This is the front end wall of a welding cart's body, and it also carries the front of the table frame. Measure x back from its outer face, y from the cart's middle and z from the floor.

- Below: frame underside z = 235, shelf top 256.9; side tubes with outer faces at y = ±457.7, starting at x = 6.
- Above: a 40 mm wide cross tube, underside z = 886, from x = -10 to 30.
- Far side: a cover sheet lies on y = 460, with M5 screws at x = 85, z = 300, 560 and 820.
- M5 fixings on the face (y, z): (-360, 755), (-260, 755), (60, 770), (300, 770), (-442, 730), (-408, 730).
- Two leads in 20 mm grommets at y = -340 and -280, z = 700.

It takes 4 kN down, and 250 N along the cart at the top when someone pushes. Equipment starts at x = 165. Indoor use, 100 a year.

A flat 2.28 mm sheet would buckle at about 4.8 kN if its ends could turn, too close to 4 kN, and would fold under a push along the cart. So the wall is a shallow channel: 2.28 mm S235, laser cut and bent, 920 mm wide, with a 100 mm return on each side and a 20 mm lip on each return.

The returns work as two upright beams. Half of the 250 N on each, 629 mm above the shelf, gives 78,600 N mm / 3,800 mm3 = 21 MPa, even without counting the lips. The lips keep the returns' free edges from buckling. They are cut short at the bottom, so that they stand on the shelf while the rest runs down to z = 235.

The returns' inner faces lie against the side tubes for welding. All fixings are self-clinching M5 nuts in 6.4 mm holes, since the back is hard to reach once the bay is full.

The model, in CadQuery:

```python
"""Front panel. Its outer face is at x = 55 here, not 0; y runs from the cart's middle and z from the floor."""

import math
import cadquery as cq

CLINCH_D = 6.4
SHELF_T = 1.9
PANEL_T = 2.28
CART_X, CART_W, RETURN_W, RETURN_LIP = 55, 920, 100, 20
FLOOR_Z = 235
TOP_FRAME_Z = 886
LOW_TUBE = (40, 20, 3)
STATION_Y = -310
STATION_Z = 800
PENDANT_Y = 180
PENDANT_Z = 640
REGULATOR_Y, REGULATOR_Z = -425, 730
FRONT_WAYS = ((-340, 700), (-280, 700))  # cable holes (y, z)
WAY_D = 20
SHELF_Z = FLOOR_Z + LOW_TUBE[1] + SHELF_T

bend_radius = math.ceil(2 * PANEL_T) / 2
height = TOP_FRAME_Z - FLOOR_Z
back = CART_X + RETURN_W
side = CART_W / 2
lip = side - RETURN_LIP  # it keeps the return from buckling, and stands on the shelf

# The holes for its self-clinching nuts: those in its face, and those in its far return.
station_screws = [(STATION_Y + y, STATION_Z - 45) for y in (-50, 50)]
holder_screws = [(PENDANT_Y + y, PENDANT_Z + 130) for y in (-120, 120)]
regulator_screws = [(REGULATOR_Y + y, REGULATOR_Z) for y in (-17, 17)]
side_panel_screws = [(back - 15, z) for z in (300, 560, 820)]

inside = (
    cq.Workplane("XY", origin=(CART_X + PANEL_T, 0, FLOOR_Z))
    .box(RETURN_W - 2 * PANEL_T, CART_W - 2 * PANEL_T, height, centered=(False, True, False))
    .edges("|Z")
    .fillet(bend_radius)
)
opening = cq.Workplane("XY", origin=(back, 0, FLOOR_Z)).box(
    4 * PANEL_T, 2 * lip, height, centered=(True, True, False)
)
shelf_notch = cq.Workplane("XY", origin=(back, 0, FLOOR_Z)).box(
    2 * (PANEL_T + bend_radius) + 2, CART_W, SHELF_Z - FLOOR_Z, centered=(True, True, False)
)

panel = (
    cq.Workplane("XY", origin=(CART_X, 0, FLOOR_Z))
    .box(RETURN_W, CART_W, height, centered=(False, True, False))
    .edges("|Z")
    .fillet(bend_radius + PANEL_T)
    .cut(inside)
    .cut(opening)
    .cut(shelf_notch)
)

face_nuts = (
    cq.Workplane("YZ", origin=(CART_X, 0, 0))
    .pushPoints(station_screws + holder_screws + regulator_screws)
    .circle(CLINCH_D / 2)
    .extrude(PANEL_T)
)
return_nuts = (
    cq.Workplane("XZ", origin=(0, side, 0))
    .pushPoints(side_panel_screws)
    .circle(CLINCH_D / 2)
    .extrude(PANEL_T)
)
ways = (
    cq.Workplane("YZ", origin=(CART_X, 0, 0))
    .pushPoints(FRONT_WAYS)
    .circle(WAY_D / 2)
    .extrude(PANEL_T)
)

result = panel.cut(face_nuts).cut(return_nuts).cut(ways)
```
